In a robot's bag gripper, a flange plate above carries a wider deck below, and two upright members join them. Take the middle of the deck's top face as datum. The deck reaches x = ±270 and y = ±105 mm. The flange plate's underside is 87.3 mm higher and reaches x = ±85. The members stand at y = ±90. Gripper and bag weigh 160 kg at most, and most of that hangs from cross beams under the deck at x = ±245. Every kilogram here comes off the robot's payload. The gripper works indoors in dust. Make 800 a year.

The load comes in near the deck's ends and leaves through a short plate in the middle, so the bending grows toward the centre. The shape follows it: 520 mm long at the foot, 16 mm high at the ends, rising to 87.3 mm over the 170 mm of the flange plate.

Each end of each web takes a quarter of 1,570 N, about 392 N. In 6.35 mm plate the worst section lies on the slope near x = 190, where 392 N x 55 mm on a height of 44 mm gives about 10 MPa. Strength is ample, and the thickness leaves good edges for fillet welds.

A slot of 150 x 44 mm at mid-height takes out 0.3 kg where the bending stress is lowest. S235, laser-cut, needs no further machining; it is welded to deck and flange plate and then coated.

The model, in FreeCAD:

```python
"""Gripper web, drawn lying flat: x is the brief's x, y the height above the deck's top face, z the plate's thickness."""

import FreeCAD as App
import Part
from FreeCAD import Vector

THIN_PLATE = 6.35
THICK_PLATE = 12.7
STOOL_H = 100
DECK_L = 540

high = STOOL_H - THICK_PLATE
outline = Part.makePolygon([
    Vector(-DECK_L / 2 + 10, 0, 0),
    Vector(DECK_L / 2 - 10, 0, 0),
    Vector(DECK_L / 2 - 10, 16, 0),
    Vector(85, high, 0),
    Vector(-85, high, 0),
    Vector(-DECK_L / 2 + 10, 16, 0),
    Vector(-DECK_L / 2 + 10, 0, 0),
])
web = Part.Face(outline).extrude(Vector(0, 0, THIN_PLATE))

r = 44 / 2
x = 150 / 2 - r
y = high / 2
slot = Part.Wire([
    Part.LineSegment(Vector(-x, y - r, 0), Vector(x, y - r, 0)).toShape(),
    Part.Arc(Vector(x, y - r, 0), Vector(x + r, y, 0), Vector(x, y + r, 0)).toShape(),
    Part.LineSegment(Vector(x, y + r, 0), Vector(-x, y + r, 0)).toShape(),
    Part.Arc(Vector(-x, y + r, 0), Vector(-x - r, y, 0), Vector(-x, y - r, 0)).toShape(),
])
web = web.cut(Part.Face(slot).extrude(Vector(0, 0, THIN_PLATE)))

result = web
Part.show(result)
```
